A hand-sized push actuator has a case in two halves that part in the plane of its piston; this half carries the motor. From the piston's axis and the case's front face (x = 0 rearward, y up), a 9.5 mm steel shank enters to x = 12.3 and has M1.6 cross threads at x = 3.5 and 10.5. The motor is 17 mm long, centred at x = 24, and spans y = -12.3 to 6.5. Its back lies 3.2 mm below the parting plane, with M1.2 threads, 3 mm deep, at x = 16.7 and 31.3, y = 2.8 and 5.4. Its rod, 2 mm wide, runs back to x = 44.4. A cable in a soft 4 mm sleeve leaves the rear at y = -9.2. The piston pushes 10 N, and the case is held by its shank alone. For 240 actuators a year.

The pocket's floor places the motor, so I cut it 3.2 mm deep and its rod falls on the piston's axis. That leaves 3.8 mm of metal. Four M1.2 × 5 screws from outside, sunk 1 mm, pass 2.8 mm of it and enter the motor by 2.2 mm.

The 10 N reaction goes from the motor through the case into the shank, which lies in a half-round seat 12.3 mm long and is held by two countersunk M1.6 screws. Walls are 1.7 mm, which makes the half 45 × 28 × 7 mm. A slot lets the rod's end run into the rear wall, and 0.4 mm remains there; a longer case would only add bulk. The rod runs back to x = 44.4, and a slot that ended there would leave no gap, so the rod could strike the wall. I therefore ran the slot to x = 44.6, which gives 0.2 mm of clearance. Its other half lies in the cover, whose designer I ask to run it to x = 44.6 as well.

The cable's hole is 3.7 mm across, so the closed halves squeeze the sleeve. Four M2 threads, 4.6 mm deep, take the cover's screws without breaking through. The half is milled from 6061-T6, because seat and floor must agree closely, then tumbled and anodised.

The model, in build123d:

```python
"""Actuator housing. The housing (side -1) or the cover (side 1); they part in the plane of the piston."""

from build123d import *

M1_6, M2, M2_5, M3, M4 = 1.6, 2, 2.5, 3, 4
CLEAR = {M1_6: 1.8, M2: 2.2, M2_5: 2.7, M3: 3.4, M4: 4.5}
SUNK_HEAD = {M1_6: (3, 0.9), M2: (4.48, 1.3), M3: (6.72, 2)}  # ISO 10642, M1.6 to ISO 7046: head, key
FINE_R = 1.3
OVERTRAVEL = 0.2
ROD_Z = 7.2
ROD_H = 3
FRAME_FLOOR_Z = 4
MOTOR_L = 17
MOTOR_ROD_Z = ROD_Z - FRAME_FLOOR_Z
MOTOR_TAPS = [(-x, y) for x in (2.8, 5.4) for y in (-7.3, 7.3)]
POCKET_PLAY = 0.1
SENSOR_L, SENSOR_W, SENSOR_T, SENSOR_R = 14, 10.5, 0.8, 1.4
SCALE_T = 0.5
SCALE_EXTRA = 3
HEAD_H, READ_GAP = 0.9, 1.1  # the read head, and its working gap over the scale
SENSOR_DROP = SCALE_T + READ_GAP + HEAD_H + SENSOR_T  # from the scale's back to the board's back
SENSOR_EYE = (11.8, 1.9)
WIRE_ENDS = 1.7
SLEEVE_GRIP = 3.7
ACT_L, ACT_H, ACT_HALF, ACT_TOP, ACT_R, ACT_EDGE = 45, 28, 7, 10.8, 2, 0.5
ACT_NOTCH = (11.7, -10.5)
ACT_SCREWS = [(3, 7.8), (42, 7.8), (42, -14.2), (3, -7.8)]
ACT_WALL, ACT_BOSS, ACT_TRENCH_DEEP, ACT_TAP_DEEP = 1.7, 3.6, 4.8, 4.6
ACT_BOARD_Z, ACT_BOARD_PLAY = ROD_H / 2 + SENSOR_DROP, 0.05  # the board's seat in the cover
ACT_TRAVEL = 9
ACT_MOTOR_X, ACT_ROD_END, ACT_ROD_GAP = 24, 44.2, 0.2  # the gap is left behind the rod's end at its stop
ACT_EYE_X = ACT_ROD_END - ACT_TRAVEL - SCALE_EXTRA / 2  # the whole read head stays over the scale at both ends of the stroke
ACT_CABLE_Y = -9.2
WIRE_POCKET = (0.6, 8.5, 0.6, 8.8)
MICRO_SCREW = 1.2
MICRO_HEAD = 1.9
MICRO_SINK = 1
SHANK_D = 9.5
SHANK_SCREWS = (3.5, 10.5)
SHANK_TAIL = 12.3


def span(x0, x1, y0, y1, r=0, mode=Mode.ADD):
    """A rectangle between its edges, in the open sketch."""
    with Locations(((x0 + x1) / 2, (y0 + y1) / 2)):
        RectangleRounded(abs(x1 - x0), abs(y1 - y0), r, mode=mode) if r else Rectangle(abs(x1 - x0), abs(y1 - y0), mode=mode)


def top(z):
    return Plane.XY.offset(z)


def under(z=0):
    """A face that looks down, with the piece's x and, turned over, its y."""
    return Plane((0, 0, z), x_dir=(1, 0, 0), z_dir=(0, 0, -1))


def holes(face, points, d, depth=None, bore=None, sink=None):
    """Holes into a face; bore is a counterbore's (diameter, depth), sink a countersink's diameter."""
    with Locations(face), Locations(*points):
        down = (Align.CENTER, Align.CENTER, Align.MAX)
        Cylinder(d / 2, depth or 30, align=down, mode=Mode.SUBTRACT)
        if bore:
            Cylinder(bore[0] / 2, bore[1], align=down, mode=Mode.SUBTRACT)
        if sink:
            Cone(d / 2, sink / 2, (sink - d) / 2, align=down, mode=Mode.SUBTRACT)


ACT_MOTOR_SCREWS = [(ACT_MOTOR_X + y, -x) for x, y in MOTOR_TAPS]
ACT_SHANK_SCREWS = [(x, 0) for x in SHANK_SCREWS]
ACT_BOARD = (ACT_EYE_X - SENSOR_EYE[1], -SENSOR_EYE[0])


def wire_pocket():
    (x, y), (y0, y1, x0, x1) = ACT_BOARD, WIRE_POCKET
    span(x + x0, x + x1, y + y0, y + y1, FINE_R)


side = -1

low, front, rear = ACT_TOP - ACT_H, ACT_MOTOR_X - MOTOR_L / 2 - POCKET_PLAY, ACT_L - ACT_WALL
outside = top(ACT_HALF) if side > 0 else under(-ACT_HALF)
with BuildPart() as half:
    with BuildSketch() as outline:
        Polygon((0, ACT_TOP), (0, ACT_NOTCH[1]), ACT_NOTCH, (ACT_NOTCH[0], low), (ACT_L, low), (ACT_L, ACT_TOP), align=None)
        fillet(outline.vertices(), ACT_R)
    extrude(amount=side * ACT_HALF)
    chamfer(half.faces().sort_by(Axis.Z)[-1 if side > 0 else 0].edges(), ACT_EDGE)
    with BuildSketch() as room:  # for motor, board and wires
        span(front, rear, low + ACT_WALL, ACT_TOP - ACT_WALL)
        for y0, y1 in ((ACT_TOP, ACT_SCREWS[1][1] - M2), (low, ACT_SCREWS[2][1] + M2)):
            span(rear - ACT_BOSS, ACT_L, y0, y1, mode=Mode.SUBTRACT)
        fillet(room.vertices(), FINE_R)
    extrude(amount=ACT_BOARD_Z - SENSOR_T if side > 0 else -MOTOR_ROD_Z, mode=Mode.SUBTRACT)
    with BuildSketch():  # the rod's end runs into the rear wall
        span(ACT_EYE_X, ACT_ROD_END + OVERTRAVEL + ACT_ROD_GAP, -2.5, 2.5, FINE_R)
    extrude(amount=side * 2.3, mode=Mode.SUBTRACT)
    with BuildSketch():  # trench behind the shank
        span(SHANK_TAIL, front + 2 * FINE_R * (side > 0) + POCKET_PLAY, -6.5, 6.5, FINE_R)
    extrude(amount=side * ACT_TRENCH_DEEP, mode=Mode.SUBTRACT)
    holes(Plane.YZ.offset(SHANK_TAIL), [(0, 0)], SHANK_D, SHANK_TAIL)
    holes(Plane.YZ.offset(ACT_L), [(ACT_CABLE_Y, 0)], SLEEVE_GRIP, ACT_WALL)
    holes(outside, ACT_SHANK_SCREWS, CLEAR[M1_6], ACT_HALF, sink=SUNK_HEAD[M1_6][0])
    if side > 0:
        holes(outside, ACT_SCREWS, CLEAR[M2], sink=SUNK_HEAD[M2][0])
        with BuildSketch():  # this seat places the read head
            with Locations((ACT_BOARD[0] + SENSOR_W / 2, ACT_BOARD[1] + SENSOR_L / 2)):
                RectangleRounded(SENSOR_W + 2 * ACT_BOARD_PLAY, SENSOR_L + 2 * ACT_BOARD_PLAY, SENSOR_R)
        extrude(amount=ACT_BOARD_Z, mode=Mode.SUBTRACT)
        with BuildSketch(top(ACT_BOARD_Z)):  # for the wire ends behind the board
            wire_pocket()
        extrude(amount=WIRE_ENDS, mode=Mode.SUBTRACT)
    else:
        holes(top(0), ACT_SCREWS, M2, ACT_TAP_DEEP)
        holes(outside, [(x, -y) for x, y in ACT_MOTOR_SCREWS], MICRO_SCREW + 0.1, bore=(MICRO_HEAD + 0.1, MICRO_SINK))

result = half.part
```
